- Floor on which a plush tail slides in a cat toy; keeps paws and hair from the electrics below.
- Datum: the drive's upright axis; heights from the ground. Top face at 31.5 mm.
- Housing: square with bulging sides, 170.8 mm across inside. Slot for the tail toward -x, 113 mm wide at the plate; screw bosses of 5.4 mm stand on the plate at (±58, ±58).
- Base posts at (±38, ±66): seats at 30, spigots 5.2 mm up to 32.5. Screws of 2.6 mm pass at (±58, ±58).
- Rotating arm: sleeve 10.6 mm through the middle; skirt 48.6 mm inside, from 33 up; underside at 38.
- Sensor board round the axis: top at 33.2, farthest corner at radius 21.7, hole 12.4 mm, loose on pegs that reach in to radius 10.8. Hold it down.
- Button board: 17 mm wide, rises through at y = -74.4 to -76, its switch and a leaf (x = 0 to 22) outside it.
- Beeper below (-11, -52).
- Guide hood: a round wall with a roof that stands on the plate about the tail, 142 mm outside, open only toward -x. Its lugs are screwed down on the base posts.
- Eight thin pegs on the base also end at 30 and carry the plate; those at (-50, -12) and (-50, 22) stand under the path of the arm's end.
- 60,000 a year.

The piece is a plate 1.5 mm thick, from 30 to 31.5 mm, moulded in ABS with a 0.2 mm gap to the housing.

The hole for the shaft is where hair would get in. A collar there rises to 37.2 mm, inside the arm's skirt, and overlaps it by 4.2 mm. At 47 mm across it runs about 0.9 mm clear of the skirt, and its inside of 44 mm just clears the board's corners. The hole in its top is 17 mm, well clear of the sleeve.

From that top a short tube of 20 mm outside reaches down to 0.2 mm above the board. It stays inside the pegs and keeps the board on them, so the board needs no screws.

Holes of 5.6 mm drop over the spigots and place the deck. The housing screws have 2.9 mm holes. Two notches in the edge leave room for the button board and for the switch with its leaf. Both lie outside the guide hood. The housing's slot is wider than the hood's mouth, 113 mm against 96, so there is a way round the hood's ends. Between its wall and the screw bosses beside the slot it narrows to 82 - 2.7 - 71 = 8.3 mm, too little for a paw. Loose hair can still drift through to the notches, so there the plate misses its need to keep hair out. The hood must get an upright fin at each of these two bosses, which fills the gap to the boss and the housing's wall up to the top of the slot, at 59 mm. Nineteen holes of 1.8 mm let the beeper be heard.

CAD program (build123d, mm):

```python
"""Deck. The floor on which the tail slides. Its collar runs inside the arm's skirt, keeps hair out and holds the sensor board on its pegs."""

import math
from build123d import *

def tan(degrees):
    return math.tan(math.radians(degrees))


def polar(radius, degrees):
    return radius * math.cos(math.radians(degrees)), radius * math.sin(math.radians(degrees))


WALL = 2
THIN = 1.5  # wall of the inner mouldings
DRAFT = 1
FINE_DRAFT = 0.6  # ribs, bores and seats
PLAY = 0.2  # running and locating fits between mouldings, on the diameter
GAP = 0.2  # seams
LEAD = 0.3  # lead-in chamfers
CLEAR_D = 2.9
DOME_HALF, DOME_H = 92.5, 92.5
DOME_FULL, DOME_SINK = 2.25, 4  # power of the profile; its widest line lies below the floor, which drafts the rim
DOME_SQUARE = (0.048, -0.005)  # four- and eight-fold swell of the plan; it fades out toward the top
DECK_Z = 31.5
LEAF_END = 22
TACT_BODY_H = 3.5
UNDER_DECK = DECK_Z - THIN
WELL_AT = 58
WELLS = [(sx * WELL_AT, sy * WELL_AT) for sx in (-1, 1) for sy in (-1, 1)]
DECK_POSTS = [(sx * 38, sy * 66) for sx in (-1, 1) for sy in (-1, 1)]
SPIGOT_D = 5.2
INDEX_Z = 31.6
COLLAR_D, COLLAR_HOLE, COLLAR_TOP = 47, 17, 37.2
PCB = 1.6
BOARD_AT = (-22, -42)
BEEPER_AT, SOUND_HOLE, SOUND_PITCH = (11, -10), 1.8, 3.6
TONGUE_W = 17
BUTTON_BACK = 74.4
ON_BASE = (Align.CENTER, Align.CENTER, Align.MIN)
CUT = Mode.SUBTRACT


def placed(place, points):
    return [tuple((place * Pos(*at)).position)[:2] for at in points]


def post(d, z0, z1, at=((0, 0),), mode=Mode.ADD, draft=DRAFT):
    """A round boss or hole, d across at z0, that narrows by its draft toward z1."""
    high = abs(z1 - z0)
    with Locations(*[Location((x, y, z0), (0 if z1 > z0 else 180, 0, 0)) for x, y in at]):
        if draft:
            Cone(d / 2, d / 2 - high * tan(draft), high, align=ON_BASE, mode=mode)
        else:
            Cylinder(d / 2, high, align=ON_BASE, mode=mode)


def bore(d, z0, z1, at=((0, 0),), draft=0):
    """A hole with a lead-in at its mouth z0."""
    post(d, z0, z1, at, CUT, draft)
    post(d + 2 * LEAD, z0, z0 + math.copysign(LEAD + 0.1, z1 - z0), at, CUT, 45)


def rise(outline, z0, z1, mode=Mode.ADD, draft=DRAFT):
    """A plan outline, true to size at z0, drawn up or down to z1 with draft."""
    for face in outline.faces():
        face = face.moved(Location((0, 0, z0)))
        extrude(face if (face.normal_at().Z > 0) == (z1 > z0) else -face, abs(z1 - z0), taper=draft, mode=mode)


def plan(x0, x1, y0, y1, radius=0):
    """A rectangle between these sides."""
    with BuildSketch() as outline:
        with Locations(((x0 + x1) / 2, (y0 + y1) / 2)):
            Rectangle(abs(x1 - x0), abs(y1 - y0))
        if radius:
            fillet(outline.vertices(), radius)
    return outline.sketch


def dome_half(z, inset=0):
    """Half the dome's width across its sides at height z, inset below its skin."""
    def full(h):
        return math.sqrt(1 - ((h + DOME_SINK) / (DOME_H - inset + DOME_SINK)) ** DOME_FULL)
    return (DOME_HALF - inset) * full(z) / full(0)


def dome_point(z, inset, angle):
    """The dome's plan is a square with bulging sides that becomes a circle at the top."""
    swell = sum(k * (1 - math.cos(math.radians(4 * n * angle))) for n, k in enumerate(DOME_SQUARE, 1))
    return polar(dome_half(z, inset) * (1 + swell * (1 - z / DOME_H)), angle)


def dome_plan(z, inset):
    """The same outline in arcs, for what fits inside the dome."""
    with BuildSketch(Plane.XY.offset(z)) as outline:
        with BuildLine():
            for middle in range(0, 360, 15):
                ThreePointArc(*[dome_point(z, inset, middle + aside) for aside in (-7.5, 0, 7.5)])
        make_face()
    return outline.sketch


def on_board(places):
    return [(BOARD_AT[0] + x, BOARD_AT[1] + y) for x, y in places]


grille = [(0, 0)] + [polar(n * SOUND_PITCH, 60 * k / n) for n in (1, 2) for k in range(6 * n)]
beeper = on_board(placed(Location(BEEPER_AT), grille))
with BuildPart() as deck:
    extrude(dome_plan(DECK_Z, WALL + GAP), THIN, dir=(0, 0, -1))
    post(COLLAR_D, DECK_Z, COLLAR_TOP)
    fillet(deck.faces().sort_by(Axis.Z)[-1].edges(), 1)
    post(COLLAR_D - 2 * THIN, UNDER_DECK, COLLAR_TOP - THIN, mode=CUT)
    post(COLLAR_HOLE + 2 * THIN, COLLAR_TOP - THIN, INDEX_Z + PCB + GAP)
    bore(COLLAR_HOLE, COLLAR_TOP, INDEX_Z + PCB + GAP, draft=FINE_DRAFT)
    post(SOUND_HOLE, UNDER_DECK, DECK_Z, beeper, CUT, 0)
    post(CLEAR_D, UNDER_DECK, DECK_Z, WELLS, CUT, 0)
    bore(SPIGOT_D + 2 * PLAY, UNDER_DECK, DECK_Z, DECK_POSTS)
    rise(plan(-TONGUE_W / 2 - 1, TONGUE_W / 2 + 1, -100, -BUTTON_BACK + 2.5, 1.5), UNDER_DECK, DECK_Z, CUT, 0)  # room for the button
    rise(plan(0, LEAF_END + 1.5, -100, -BUTTON_BACK - PCB - TACT_BODY_H, 1.5), UNDER_DECK, DECK_Z, CUT, 0)  # and for its leaf

result = deck.part
```
